To zero a robot axis, a probe pushes this pin into a notch on the next link and reads where it drops deepest. It slides in a cartridge whose collar seat is the datum: a 4 mm bore runs from 8 mm below to 2 mm above, then an 8 mm bore up to the open nose at 14 mm, with a compression spring (6.5 mm outside, 13 mm free length) standing on the step at 2 mm. The next link's surface passes 14 mm below the datum and has a 90° notch 4 mm wide; at rest the pin must stay clear of it and can't be allowed to fall out. Hand force only, in a dusty workshop; 2,000 a year.

The pin has to slide freely in workshop dust and must not rust, so it is turned from 303 stainless bar, in light cuts because it is thin. A 3.95 mm shank runs in the 4 mm bore.

Its tip ends 12 mm below the datum, 2 mm short of the next link. The cone narrows to 1.4 mm, so it bottoms in the notch after 2 + (4 − 1.4) / 2 = 3.3 mm of travel. The 7 mm head rests on the spring at 11.5 mm, which squeezes it from 13 to 9.5 mm and so always lifts the pin. The head's top lies 0.5 mm inside the nose, protected from knocks. A groove of 3.2 mm diameter at the cartridge's lower end takes a retaining clip, which stops the spring from pushing the pin out.

CAD program (CadQuery, mm):

```python
"""Gauge pin. Its spring holds it clear of the next link until the probe pushes it into the notch."""

import cadquery as cq

LEAD_IN = 0.5
GAUGE_TIP = 12
TIP_D = 1.4


def eased(profile, size=LEAD_IN):
    """An anticlockwise (diameter, z) outline with a chamfer on each square outside corner."""
    points, out = [cq.Vector(d / 2, z) for d, z in profile], []
    for before, p, after in zip(points[-1:] + points, points, points[1:] + points[:1]):
        a, b = p - before, after - p
        c = min(size, 0.3 * a.Length, 0.3 * b.Length)
        square = p.x > 0 and a.normalized().cross(b.normalized()).z > 0.99
        out += [p - a.normalized() * c, p + b.normalized() * c] if square and c else [p]
    return [(round(2 * p.x, 3), round(p.y, 3)) for p in out]


GAUGE_SPRING = (2, 11.5)
CLIP_D = 3.2
CLIP_Z = (-8.6, -7.8)
GAUGE_PIN_PROFILE = [(0, -GAUGE_TIP), (TIP_D, -GAUGE_TIP), (3.95, 2 - GAUGE_TIP), (3.95, CLIP_Z[0]), (CLIP_D, CLIP_Z[0]), (CLIP_D, CLIP_Z[1]), (3.95, CLIP_Z[1]),
                     (3.95, GAUGE_SPRING[1]), (7, GAUGE_SPRING[1]), (7, 13.5), (0, 13.5)]

result = (
    cq.Workplane("XZ")
    .polyline([(d / 2, z) for d, z in eased(GAUGE_PIN_PROFILE)])
    .close()
    .revolve(360, (0, 0, 0), (0, 1, 0))
)
```
